This is the fixed half of a drone arm's folding joint. Take the joint face on the tube axis as origin, x outward, y left, z up. A 40 mm tube ends at x = -8, located by an M4 screw from above at x = -30; a cable bush 33.8 mm across passes through. The swinging half turns 120° on a vertical 6 mm pin at y = 35. Its knuckle is 18 mm high over the bushes, and its heel, 24 mm long and 7 mm to the side of the pin, must meet a stop when folded. Its dog, 5.5 wide, 10 high and 5 mm long, enters at y = -20.25. An M5 bolt at z = -37 swings up from below and pulls outward with up to 3.5 kN. An M6 plunger must bar the bolt's way out; an M8 plunger at x = -9, y = 50 pins the folded arm. Landing twists the joint with 110 N m. Outdoors; 480 a year.

One block of 6061-T6, milled in three set-ups, keeps hinge, tube socket and latch in register; at this volume it needs no casting tool.

The 40.1 mm socket grips 37 mm of tube in adhesive. The 110 N m twist is only about 1.2 MPa in that bond. A flat crown gives the locating screw a seat.

Two ears, 7.9 mm thick, leave an 18.2 mm gap for the knuckle. Twist puts 110 N m / 55 mm = 2 kN on the hinge. At an ear's root that is 2 kN x 11.5 mm on an 18 x 7.9 mm section, about 122 MPa. The gap's floor, 18.1 mm behind the face, is the stop at 120°.

The dog's groove is 10.15 mm high, so it takes twist with little play. Below, a 12 mm thick lug has a 6.4 mm slot, open downward for the bolt; the M6 thread crosses under the bolt.

The model, in FreeCAD:

```python
"""Fold fork."""

import math
import FreeCAD as App
import Part
from FreeCAD import Vector


def sin(angle):
    return math.sin(math.radians(angle))


def cos(angle):
    return math.cos(math.radians(angle))


LEAD_IN = 0.5
CORNER = 5.5  # inside corners of the milled fittings
TUBE_D = 40
SLEEVE_R, CROWN, CROWN_W = 24, 26, 10  # the crown is the flat that a locating screw stands on
FOLD_ANGLE = 120
FOLD_IN = 45
FOLD_WALL = 8
FOLD_BORE = 34
FOLD_KEY = 30
GLUE = 0.1
HINGE_Y, KNUCKLE_R, KNUCKLE_L, FORK_H, TONGUE_H, FORK_ROOT, FORK_EAR = 35, 7, 24, 34, 16, 23.5, 58
PIN_D = 6
BUSH_FLANGE = (12, 1)
FORK_GAP = TONGUE_H + 2 * BUSH_FLANGE[1] + 0.2
FORK_DEPTH = KNUCKLE_R * sin(FOLD_ANGLE) - KNUCKLE_L * cos(FOLD_ANGLE)
DOG_Y = -20.25
DOG_H = 10
DOG_L = 5
DOG_PLAY = 0.15
LATCH_Z = -37
LUG_W = 20
LUG_FOOT = -48
FORK_LUG = 12
LUG_SLOT = 6.4
LATCH_D = 5
FORK_SLOT_TOP = LATCH_Z + LATCH_D / 2
PLUNGER_THREAD = 6
LOCK_THREAD = 8
CATCH_AT = (-FORK_LUG / 2, LATCH_Z - 5)
INDEX_AT = (-9, 15)


def round_edges(shape, radius, points):
    """Fillet the edges along X that pass through the given (y, z) points."""
    edges = []
    for e in shape.Edges:
        c = e.CenterOfMass
        if any(math.hypot(c.y - y, c.z - z) < 0.01 for y, z in points):
            edges.append(e)
    return shape.makeFillet(radius, edges)


def sleeve_section():
    """The outside of a tube fitting: a round sleeve with its crown."""
    lean = math.degrees(math.atan2(CROWN, CROWN_W / 2) - math.acos(SLEEVE_R / math.hypot(CROWN, CROWN_W / 2)))
    y, z = SLEEVE_R * cos(lean), SLEEVE_R * sin(lean)
    right, left = Vector(0, y, z), Vector(0, -y, z)
    crown = Part.makePolygon([right, Vector(0, CROWN_W / 2, CROWN), Vector(0, -CROWN_W / 2, CROWN), left])
    arc = Part.Arc(left, Vector(0, 0, -SLEEVE_R), right).toShape()
    return Part.Face(Part.Wire(crown.Edges + [arc]))


def fold_section(length, knuckle=False, lug=False):
    """A length of the fold joint: the sleeve, with the hinge knuckle and the latch lug."""
    solid = sleeve_section().extrude(Vector(-length, 0, 0))
    corners = []
    if knuckle:
        solid = solid.fuse(Part.makeBox(length, FORK_EAR, FORK_H, Vector(-length, 0, -FORK_H / 2)))
        y = math.sqrt(SLEEVE_R ** 2 - (FORK_H / 2) ** 2)
        corners += [(y, FORK_H / 2), (y, -FORK_H / 2)]
    if lug:
        block = Part.makeBox(length, LUG_W, -LUG_FOOT, Vector(-length, -LUG_W / 2, LUG_FOOT))
        block = round_edges(block, 2, [(-LUG_W / 2, LUG_FOOT), (LUG_W / 2, LUG_FOOT)])
        solid = solid.fuse(block)
        z = -math.sqrt(SLEEVE_R ** 2 - (LUG_W / 2) ** 2)
        corners += [(-LUG_W / 2, z), (LUG_W / 2, z)]
    if corners:
        solid = round_edges(solid.removeSplitter(), CORNER, corners)
    return solid


def fold_half():
    """Half of the joint; its face is at x = 0, and its tube lies toward -x."""
    half = fold_section(FOLD_IN)
    half = half.fuse(fold_section(KNUCKLE_L, knuckle=True)).removeSplitter()
    half = half.fuse(fold_section(FORK_LUG, knuckle=True, lug=True)).removeSplitter()
    nose = Part.makeBox(2 * KNUCKLE_R, 2 * KNUCKLE_R, FORK_H,
                        Vector(-KNUCKLE_R, HINGE_Y - KNUCKLE_R, -FORK_H / 2))
    half = half.fuse(nose).removeSplitter()

    tube_r = (TUBE_D + GLUE) / 2
    half = half.cut(Part.makeCylinder(tube_r, FOLD_IN, Vector(-FOLD_WALL, 0, 0), Vector(-1, 0, 0)))
    half = half.cut(Part.makeCylinder(FOLD_BORE / 2, FOLD_IN, Vector(0, 0, 0), Vector(-1, 0, 0)))
    half = half.cut(Part.makeCone(tube_r + LEAD_IN, tube_r, LEAD_IN, Vector(-FOLD_IN, 0, 0), Vector(1, 0, 0)))
    return half.cut(Part.makeCylinder(2, CROWN, Vector(-FOLD_KEY, 0, 0)))


def latch_slot(top):
    """The slot, open downward, that the swing bolt lies in."""
    z = top - LUG_SLOT / 2
    end = Part.makeCylinder(LUG_SLOT / 2, FORK_LUG, Vector(-FORK_LUG, 0, z), Vector(1, 0, 0))
    mouth = Part.makeBox(FORK_LUG, LUG_SLOT, z - (top - 26), Vector(-FORK_LUG, -LUG_SLOT / 2, top - 26))
    return end.fuse(mouth).removeSplitter()


def fork_gap():
    gap = Part.makeBox(FORK_DEPTH + KNUCKLE_R, FORK_EAR + 4 - FORK_ROOT, FORK_GAP,
                       Vector(-FORK_DEPTH, FORK_ROOT, -FORK_GAP / 2))
    return round_edges(gap, 3.2, [(FORK_ROOT, -FORK_GAP / 2), (FORK_ROOT, FORK_GAP / 2)])


def dog_groove():
    width = DOG_H + DOG_PLAY
    return Part.makeBox(DOG_L + 0.5, 20, width, Vector(-DOG_L - 0.5, DOG_Y - 10, -width / 2))


fork = fold_half()
fork = fork.cut(fork_gap())
fork = fork.cut(dog_groove())
fork = fork.cut(Part.makeCylinder(PIN_D / 2, FORK_H, Vector(0, HINGE_Y, -FORK_H / 2)))
fork = fork.cut(Part.makeCone(PIN_D / 2, PIN_D / 2 + LEAD_IN, LEAD_IN, Vector(0, HINGE_Y, FORK_H / 2 - LEAD_IN)))
fork = fork.cut(latch_slot(FORK_SLOT_TOP))
fork = fork.cut(Part.makeCylinder(PLUNGER_THREAD / 2, LUG_W / 2, Vector(CATCH_AT[0], 0, CATCH_AT[1]), Vector(0, -1, 0)))
fork = fork.cut(Part.makeCylinder(LOCK_THREAD / 2, FORK_H / 2, Vector(INDEX_AT[0], HINGE_Y + INDEX_AT[1], 0)))

result = fork.removeSplitter()
Part.show(result)
```
